Operators steer a hanging test head by a long handle, and this part joins the handle to the head's column. The handle is an aluminium tube of 45 mm outside diameter and 2.5 mm wall, level, parallel to the column's face and 42 mm out from it. It starts flush with the back of the column and reaches 695 mm past its front. The column is 60 mm square slot profile; its left face has two upright slots, 15 mm each side of the middle, for M8 nuts.

Expect a 100 N push at the tube's far end, in any direction. The tube must come out for transport. When the head is at the left end of its travel, a fixed upright stands 110 mm from the column's face, or 104 mm if the head runs on to its rubber stop, and a hand's fingers (25 mm) must still fit between. Twenty are needed yearly.

The push acts 725 mm from the block's middle, so the joint must hold 72.5 N m without the tube working loose. A block of 6061, milled from bar and anodised, can do this in one piece, with a slit to grip the tube.

It is 60 mm along the tube, the column's full width, and 72 mm deep, which leaves 38 mm to the upright at the end of the travel, and 32 mm at the stop. Bolt heads on the outer face would leave only 24 mm at the stop, 1 mm too little for fingers, so the four bolt holes have counterbores 15 mm wide and 10 mm deep, for M8 x 70 bolts. The bore is 45.3 mm, so the tube slides in by hand. An M8 set screw from above would keep it from sliding out, but would not hold the 72.5 N m: a sideways push would rock the tube in its play, by 0.3 / 60 x 725 = 3.6 mm each way at the far end. To stop that by friction (0.2), the screw would have to press with 72,500 / (0.2 x 30) = 12,100 N, far more than the tube's wall can take. So a slit 2 mm wide runs from the top face down into the bore, over the bore's middle and along its whole length. The two upper bolts pinch the tube; slackening them lets it out, while the lower two hold the block.

Tightened to 8 N m, each bolt pulls with 8,000 / (0.2 x 8) = 5,000 N. The upper two do so 36 mm above the bore's middle, where the jaw outside the slit bends on 7.35 mm of wall. Even at yield (276 N/mm²) that wall takes up no more than 276 x 60 x 7.35² / 4 / 36 = 6,200 N of the pair's 10,000 N. The other 3,800 N press the tube onto the bore's floor with 3,800 x 36 / 26 = 5,300 N. To widen the tube by its 0.3 mm of play, so that the bore's sides hold it too, takes only 0.3 x 70,000 x 78 / (0.137 x 21.25³) = 1,250 N. The slit then closes by about 1.2 mm at the top, of its 2 mm. At the upper bolts that is 1.2 x 36 / 50 = 0.9 mm, which takes their tips from 8 to 8.9 mm deep in slots of 9 mm. A bolt a little too long would meet the slot's floor before it pinched the tube, so 1 mm must be ground off the tips of these two.

Four M8 bolts go right through into the slots, 30 mm apart across and 72 mm up and down. That height lets them pass above and below the tube with 8.8 mm of wall, and makes the block 100 mm high. A sideways push levers on the block's edge, 45 mm from the far pair: 72,500 / 45 / 2 = 800 N per bolt. An up or down push gives 72,500 / (4 x 39) = 465 N each, which friction holds.

The model, in CadQuery:

```python
"""Handle block."""

import cadquery as cq

CLEARANCE = {3: 3.4, 4: 4.5, 5: 5.5, 6: 6.6, 8: 9}
COUNTERBORE = {4: 8, 5: 10, 6: 11, 8: 15}
LEAD_IN = 0.5

CELL = 30
HALF = CELL
HANDLE_D = 45
HANDLE_OFF = 42
HANDLE_BLOCK = 72
HANDLE_BLOCK_H = 100
HANDLE_BORE = HANDLE_D + 0.3
HANDLE_SLIT = 2  # the upper bolts close it, and pinch the tube
HANDLE_SUNK = 10  # the bolt heads lie below the face, to leave room for fingers

block = cq.Workplane("XY").box(HANDLE_BLOCK, 2 * CELL, HANDLE_BLOCK_H).translate((-HANDLE_BLOCK / 2, 0, 0))

# A bore with a lead-in.
block = (
    block.copyWorkplane(cq.Workplane("XZ", origin=(-HANDLE_OFF, -HALF, 0)))
    .hole(HANDLE_BORE)
    .faces("<Y")
    .edges("%CIRCLE")
    .chamfer(LEAD_IN)
)

slit = (
    cq.Workplane("XY", origin=(-HANDLE_OFF, 0, 0))
    .box(HANDLE_SLIT, 2 * CELL, HANDLE_BLOCK_H / 2, centered=(True, True, False))
)
block = block.cut(slit)

block = (
    block.copyWorkplane(cq.Workplane("ZY", origin=(-HANDLE_BLOCK, 0, 0)))
    .rarray(HANDLE_BLOCK_H - 28, CELL, 2, 2)
    .cboreHole(CLEARANCE[8], COUNTERBORE[8], HANDLE_SUNK)
)

result = block
```
